This part closes the front of an electric cylinder, guides its rod and takes the customer's front bracket. Zero is the face against the barrel; forwards is positive.

The barrel is 53 mm square with a 40 mm bore and M5 threads, 16 deep, on a 38 mm square. A 45 x 1 O-ring seals on its face. The screws are M5 x 20 with heads 9.5 x 22, threaded M6 inside for the bracket, which also locates on a 35 d11 pilot. The rod is 19.97 mm. It runs in a pressed bush, 23 outside and 25 long, behind a pressed wiper, 26 x 4. At full stroke the rod's spanner flats come 5 mm forward of zero and must not reach the bush. A rubber bumper, 36.6 x 6, ends 13 mm inside the barrel.

Allow for 2,030 N when the bracket carries the thrust, and for dust. We build 1,000 a year.

Bush and barrel must share an axis, so I mill spigot and bush seat in one set-up, from 6061 square bar, then anodise.

The bush goes in from the barrel side, through a 25 mm bore and a 30 degree lead-in, and sits from 16 to 41. That keeps it 11 mm ahead of the rod's flats. A 3 mm land bored 21 stops it and separates it from the wiper at 44 to 48. This stack needs 48 mm, so I make the body 28 long and let the bracket's pilot, 34.9 mm across, hold the other 20.

Four counterbores, 10 x 22.5, sink the screw heads 0.5 mm below the face, so the bracket seats on the cap. The 5.5 mm left under them gives the screws 14.5 mm of thread in the barrel. The spigot is 39.95 x 10, with a 3 mm deep seat for the bumper.

The part in CadQuery (millimetres):

```python
"""Front cap."""

import math
import cadquery as cq

SIDE, SIDE_R, BOLT_SQUARE = 53, 4.5, 38
CAP_L = 28
BOSS_D, BOSS_H, CAP_CBORE_D = 34.9, 20, 10  # pilot 35 d11, ISO 15552
CAP_CBORE_H = 22.5
SPIGOT_D = 39.95
SPIGOT_H = 10
ORING_ID, ORING_CORD, ORING_GROOVE_W, ORING_GROOVE_H = 45, 1, 1.5, 0.75
BUMPER_D = 36
BUMPER_SEAT = 3
WIPER_D = 26
WIPER_H = 4
BUSH_D = 23
BUSH_L = 25
BUSH_WAY_D = 25
CAP_LAND_D = 21
CAP_LAND_H = 3
BUSH_Z = CAP_L + BOSS_H - WIPER_H - CAP_LAND_H - BUSH_L
M5_CLEAR = 5.5
LEAD_IN = 0.5
LEAD_IN_L = LEAD_IN / math.tan(math.radians(30))
CORNERS = [(x * BOLT_SQUARE / 2, y * BOLT_SQUARE / 2) for x, y in ((1, 1), (-1, 1), (-1, -1), (1, -1))]

# Square block with the counterbored bolt holes
block = (
    cq.Workplane("XY")
    .rect(SIDE, SIDE)
    .extrude(CAP_L)
    .edges("|Z")
    .fillet(SIDE_R)
    .copyWorkplane(cq.Workplane("XY", origin=(0, 0, CAP_L)))
    .pushPoints(CORNERS)
    .cboreHole(M5_CLEAR, CAP_CBORE_D, CAP_CBORE_H)
)

# O-ring groove in the barrel face
groove_d = ORING_ID + 2 * ORING_CORD
groove = (
    cq.Workplane("XY")
    .circle(groove_d / 2)
    .circle(groove_d / 2 - ORING_GROOVE_W)
    .extrude(ORING_GROOVE_H)
)

spigot = (
    cq.Workplane("XY")
    .circle(SPIGOT_D / 2)
    .extrude(-SPIGOT_H)
    .faces("<Z")
    .edges()
    .chamfer(0.5)
)

nose = CAP_L + BOSS_H
boss = (
    cq.Workplane("XY", origin=(0, 0, CAP_L))
    .circle(BOSS_D / 2)
    .extrude(BOSS_H)
    .faces(">Z")
    .edges()
    .chamfer(0.5)
)

# Stepped bore, as (diameter, z) from the bumper seat up to the wiper
bore_outline = [
    (0, -SPIGOT_H),
    (BUMPER_D, -SPIGOT_H),
    (BUMPER_D, BUMPER_SEAT - SPIGOT_H),
    (BUSH_WAY_D, BUMPER_SEAT - SPIGOT_H),
    (BUSH_WAY_D, BUSH_Z),
    (BUSH_D + 2 * LEAD_IN, BUSH_Z),
    (BUSH_D, BUSH_Z + LEAD_IN_L),
    (BUSH_D, BUSH_Z + BUSH_L),
    (CAP_LAND_D, BUSH_Z + BUSH_L),
    (CAP_LAND_D, nose - WIPER_H),
    (WIPER_D, nose - WIPER_H),
    (WIPER_D, nose),
    (0, nose),
]
bore = (
    cq.Workplane("XZ")
    .polyline([(d / 2, z) for d, z in bore_outline])
    .close()
    .revolve(360, (0, 0, 0), (0, 1, 0))
)

result = block.cut(groove).union(spigot).union(boss).cut(bore)
```
